- Leads waste liquid and exhaust air from a spin coater's bowl to an elbow with a jar behind it. The elbow is pulled off by hand for transport.
- Distances are measured rearward from the drum's outer wall, along the pipe's horizontal axis.
- Drum, polypropylene: a socket 48.4 mm in diameter and 10 mm deep, ending at a 38.1 mm opening. This joint is permanent and must not leak.
- Hinge block: the pipe passes under its arch, 55 mm in diameter, which ends at 25.4 mm.
- Elbow: a socket of 48.42 mm bore from 41 to 63.5 mm. An O-ring, 44.17 × 1.78 mm, seals it at 51 mm.
- Elbow, jar and 200 ml of waste weigh about 0.5 kg and hang at 95 mm.
- Photoresist, acetone, isopropanol.
- One per machine, 400 machines a year.

Polypropylene resists the solvents, and it can be welded to the polypropylene drum, which makes the permanent joint tight without a seal. The pipe is turned from tube.

It is 73.5 mm long: 10 mm in the drum, 41 mm free and 22.5 mm in the elbow. The outside is 48.3 mm, so it slides into both sockets and clears the hinge's arch by 3.3 mm. The bore continues the drum's 38.1 mm opening without a step where liquid could stand.

The O-ring's groove is 2.4 mm wide, with a floor of 45.32 mm diameter. It squeezes the 1.78 mm cord to 1.55 mm, only 13%, so that the elbow still comes off by hand. A 0.5 mm bevel at the end helps it on.

Elbow and jar load the pipe at the drum's wall with 5 N × 95 mm = 475 N mm. On a section of 6,780 mm³ that is under 0.1 MPa.

The part in CadQuery (millimetres):

```python
"""Drain pipe. z runs rearward along its axis from its inner end, which lies 10 mm inside the drum's outer wall."""

import cadquery as cq

EDGE = 0.5
PUSH_PLAY = 0.06  # of sockets that go on by hand, and that an O-ring grips
DRAIN_D = 48.3
DRAIN_BORE = 38.1
DRAIN_L = 73.5
DRAIN_RING_AT = 61
RING = {"003": (1.42, 1.52), "008": (4.47, 1.78), "010": (6.07, 1.78), "011": (7.65, 1.78), "012": (9.25, 1.78), "014": (12.42, 1.78),
        "017": (17.17, 1.78), "020": (21.95, 1.78), "024": (28.3, 1.78), "028": (34.65, 1.78), "029": (37.82, 1.78),
        "031": (44.17, 1.78), "110": (9.19, 2.62), "117": (20.29, 2.62), "155": (101.27, 2.62), "173": (215.57, 2.62)}
GROOVE = {1.78: (2.4, 1.4), 2.62: (3.5, 2.1)}  # cord: groove's width, and the squeezed height
SLIDING_H = 1.55  # the elbow is pulled off by hand, so its ring is squeezed only 13% and slides
ELBOW_SOCKET_D = DRAIN_D + 2 * PUSH_PLAY


def turned(points):
    return cq.Workplane("XZ").polyline(points).close().revolve(360, (0, 0), (0, 1))


def radial_groove(size, mate_d, z, way, height):
    """The groove of an O-ring that seals on mate_d: outward from a shaft (1) or inward from a bore (-1)."""
    width = GROOVE[RING[size][1]][0]
    return (
        cq.Workplane("XY", origin=(0, 0, z - width / 2))
        .circle(mate_d / 2 - way)
        .circle(mate_d / 2 + way * height)
        .extrude(width)
    )


pipe = turned([(DRAIN_BORE / 2, 0), (DRAIN_D / 2, 0), (DRAIN_D / 2, DRAIN_L - 1), (DRAIN_D / 2 - EDGE, DRAIN_L), (DRAIN_BORE / 2, DRAIN_L)])
pipe = pipe.cut(radial_groove("031", ELBOW_SOCKET_D, DRAIN_RING_AT, -1, SLIDING_H))

result = pipe
```
